- One layer of the wound core of a 1.5 kW servo motor. The core is 75 mm long and carries twelve coils, one to a tooth.
- Datum: the shaft axis. An eight-pole rotor, 76.4 mm across, turns inside at up to 3,000 rpm; keep at least 0.5 mm of air.
- Outside: an aluminium frame bored 120 H7, heated to 180 °C to receive the core. It must hold 21.6 N m by grip alone when warm.
- Each coil has 20 turns of two 1.12 mm wires, laid in layers by a nozzle that needs 4 mm between finished coils.
- An insulator stands on each tooth's end, with a 2.2 mm peg at 55.5 mm radius; the first is at 15°, the rest every 30°.
- 900,000 a year.

The nozzle decides the shape. In a closed ring, neighbouring coils nearly touch and the slots open only 2.6 mm to the bore. So the ring is parted at every slot floor, up to a 0.5 mm web at the rim with a 0.8 mm relief hole behind it. One joint is cut right through. The welded stack then unrolls on its webs, with 12 mm between tips and about 4 mm between full coils.

At 900,000 a year a progressive carbide die pays. It shears the joints without scrap and pushes them back flat, so their faces meet again when the chain is rolled shut.

The sheet is 0.5 mm M400-50A; eight poles at 3,000 rpm give only 200 Hz. The outside is 120.2 mm, for 0.2 mm of grip in the frame. The 77.6 mm bore leaves 0.6 mm of air. Teeth are 11 mm wide. Peg holes are 2.4 mm and also pilot the strip. Small grooves behind the teeth and at the open joint take the weld seams.

The model, in build123d:

```python
"""Stator lamination. Twelve teeth, parted at each slot's floor up to a hinge at the rim; the joint on X is cut right through.
The stack unrolls there into a straight chain, with 12 mm between the tips and 4 mm between full coils for the winder's nozzle."""

from math import cos, radians, sin
from build123d import *

STATOR_FIT = 0.2  # shrunk on at 180 C; aluminium outgrows the stack by 0.0014 a degree, so the loosest frame grips up to 130 C
STATOR_D = 120
STATOR_BORE = 77.6
SHEET_T = 0.5
TEETH, TOOTH_ANGLE, TOOTH_W, SLOT_MOUTH = 12, 15, 11, 2.6
TIP_BACK, YOKE_FACE = 40.5, 52.5  # from the axis
HINGE_T, HINGE_HOLE_D = 0.5, 0.8  # the web at the rim that joins two teeth, and the relief behind it
JOINT_W = 0.01  # the joints are sheared without scrap and their faces touch; drawn this far apart
PEG_RADIUS = 55.5
PEG_HOLE_D = 2.4
WELD_GROOVE_D = 2
HALF_PITCH = 180 / TEETH
STACK_D = STATOR_D + STATOR_FIT
SLOT_FLOOR = YOKE_FACE / cos(radians(HALF_PITCH))
HINGE_CIRCLE = STACK_D - 2 * HINGE_T - HINGE_HOLE_D


def slot_outline():
    """The slot that lies on X: from its mouth, which runs on into the bore, behind a tooth's tip and along the tooth to the middle of its floor, and back."""
    c, s = cos(radians(HALF_PITCH)), sin(radians(HALF_PITCH))
    flank, mouth = TOOTH_W / 2, SLOT_MOUTH / 2
    side = [(STATOR_BORE / 2 - 2, -mouth), ((TIP_BACK - mouth * s) / c, -mouth), *[(x * c + flank * s, flank * c - x * s) for x in (TIP_BACK, YOKE_FACE)], (SLOT_FLOOR, 0)]
    return side + [(x, -y) for x, y in side[-2::-1]]


with BuildPart() as lamination:
    with BuildSketch():
        Circle(STACK_D / 2)
        Circle(STATOR_BORE / 2, mode=Mode.SUBTRACT)
        with PolarLocations(0, TEETH):
            Polygon(*slot_outline(), align=None, mode=Mode.SUBTRACT)
        with PolarLocations(PEG_RADIUS, TEETH, TOOTH_ANGLE):
            Circle(PEG_HOLE_D / 2, mode=Mode.SUBTRACT)
        with PolarLocations(STATOR_D / 2, TEETH, TOOTH_ANGLE):
            Circle(WELD_GROOVE_D / 2, mode=Mode.SUBTRACT)
        with PolarLocations(HINGE_CIRCLE / 2, TEETH):
            Rectangle(HINGE_CIRCLE / 2 - YOKE_FACE, JOINT_W, align=(Align.MAX, Align.CENTER), mode=Mode.SUBTRACT)
            Circle(HINGE_HOLE_D / 2, mode=Mode.SUBTRACT)
        with Locations((STATOR_D / 2, 0)):
            Circle(WELD_GROOVE_D / 2, mode=Mode.SUBTRACT)
    extrude(amount=SHEET_T)

result = lamination.part
```
